This cover closes the inboard side of a wheel with a motor inside, turns with it, and carries one of its two bearings. Measure from the joint face on the rotor cup, plus toward the vehicle.

- Cup: bore 114 mm, with six M3 threads on a 60.5 mm radius. The cup's magnet ring starts at -4.
- The tyre surrounds the cover, from 67 mm radius.
- Inside, a fixed circuit board reaches 53 mm radius, and its solder legs reach -0.8.
- Bearing 17 x 30 x 7, from 5 to 12. Its outer ring turns under the load and it locates the wheel both ways. A circlip for a 30 mm bore is available.
- A circlip on the axle, just inboard of the bearing, reaches 12.4 mm radius.
- The vehicle's wall starts at 9, but only above 38 mm from the axis. A fixed block starts at 15.
- The air gap is 0.5 mm, so the bearing must be concentric with the cup.
- Wet floors; 100 a year.

Concentricity decides the process. Spigot and bearing seat are turned in one chucking from a 6061 slug, so they share an axis. A 113.94 mm spigot, 2.5 mm long, centres the cover in the cup's bore. It is a ring, open inside to 54.5 mm radius, and clears the circuit board by 1.5 mm. The inner face is set back 1 mm, which leaves 1.8 mm to the solder legs.

The disc is 4 mm thick at the screws and 3 mm inside the spigot, with a boss of 20 mm radius for the bearing. Its edge, at 66.5 mm radius, clears the tyre by 0.5 mm. The boss passes below the vehicle's wall and ends 1.5 mm before the fixed block. Because the outer ring turns under load it is pressed in: the seat is 29.98 mm. A shoulder on one side and a circlip groove on the other hold it both ways. The 27 mm hole in the shoulder clears the axle's circlip.

Six countersunk M3 screws leave the back flush. Anodising protects it from wet floors.

The part in CadQuery (millimetres):

```python
"""Motor cover, about the wheel's axis. The joint face lies at z = -20, and the vehicle is toward -z."""

import math
import cadquery as cq

CLEAR = {2.5: 2.9, 3: 3.4, 4: 4.5, 6: 6.6, 12: 13}  # clearance holes


def polar(r, angle):
    return r * math.cos(math.radians(angle)), r * math.sin(math.radians(angle))


RIM_IN = -20
WHEEL_SCREWS = 6
ROTOR_R = 57
INNER_BEARING = (17, 30, 7, 21.2)  # 6903, sealed, C3: bore, outside, width, inner ring
HOUSING_PRESS = 0.02
COVER_SEAT_R = (INNER_BEARING[1] - HOUSING_PRESS) / 2
COVER_R, COVER_T, COVER_SCREW_R = 66.5, 4, 60.5
COVER_INSIDE, COVER_SPIGOT, COVER_SPIGOT_R = -21, 2.5, 54.5
INNER_SHOULDER = -25
INNER_SEAT_END = INNER_SHOULDER - INNER_BEARING[2]
COVER_BOSS_R, COVER_BOSS_END, COVER_HOLE_R = 20, -33.5, 13.5
COUNTERSINK_D = 6.8  # for ISO 10642 M3
BORE_GROOVE_D, BORE_GROOVE_W = 31.4, 1.3  # DIN 472 30 x 1.2
SPIGOT_PLAY = 0.03
LEAD_IN = 0.5


def revolved(points):
    """A half section of (radius, z) points, revolved about z."""
    return cq.Workplane("XZ").polyline(points).close().revolve(360, (0, 0), (0, 1))


COVER_SCREWS = [polar(COVER_SCREW_R, 360 / WHEEL_SCREWS * k) for k in range(WHEEL_SCREWS)]
COVER_BACK, SPIGOT_END, SPIGOT_R = RIM_IN - COVER_T, RIM_IN + COVER_SPIGOT, ROTOR_R - SPIGOT_PLAY
COVER_OUTSIDE = [(COVER_BOSS_R - 1, COVER_BOSS_END), (COVER_BOSS_R, COVER_BOSS_END + 1), (COVER_BOSS_R, COVER_BACK - 3), (COVER_BOSS_R + 6, COVER_BACK), (COVER_R - LEAD_IN, COVER_BACK), (COVER_R, COVER_BACK + LEAD_IN)]
COVER_SPIGOT_SIDE = [(SPIGOT_R - LEAD_IN, SPIGOT_END), (SPIGOT_R, SPIGOT_END - LEAD_IN), (SPIGOT_R, RIM_IN), (COVER_R, RIM_IN)]
COVER_BORE = [(COVER_SPIGOT_R, SPIGOT_END), (COVER_SPIGOT_R, COVER_INSIDE), (COVER_SEAT_R + LEAD_IN, COVER_INSIDE), (COVER_SEAT_R, COVER_INSIDE - LEAD_IN),
              (COVER_SEAT_R, INNER_SEAT_END), (COVER_HOLE_R, INNER_SEAT_END), (COVER_HOLE_R, COVER_BOSS_END)]

cover = revolved(COVER_OUTSIDE + COVER_SPIGOT_SIDE[::-1] + COVER_BORE)
cover = (
    cover.copyWorkplane(cq.Workplane(cq.Plane((0, 0, COVER_BACK), (1, 0, 0), (0, 0, -1))))
    .pushPoints(COVER_SCREWS)
    .cskHole(CLEAR[3], COUNTERSINK_D, 90)
)
# circlip groove
cover = cover.cut(cq.Workplane("XY", origin=(0, 0, INNER_SHOULDER)).circle(BORE_GROOVE_D / 2).extrude(BORE_GROOVE_W))

result = cover
```
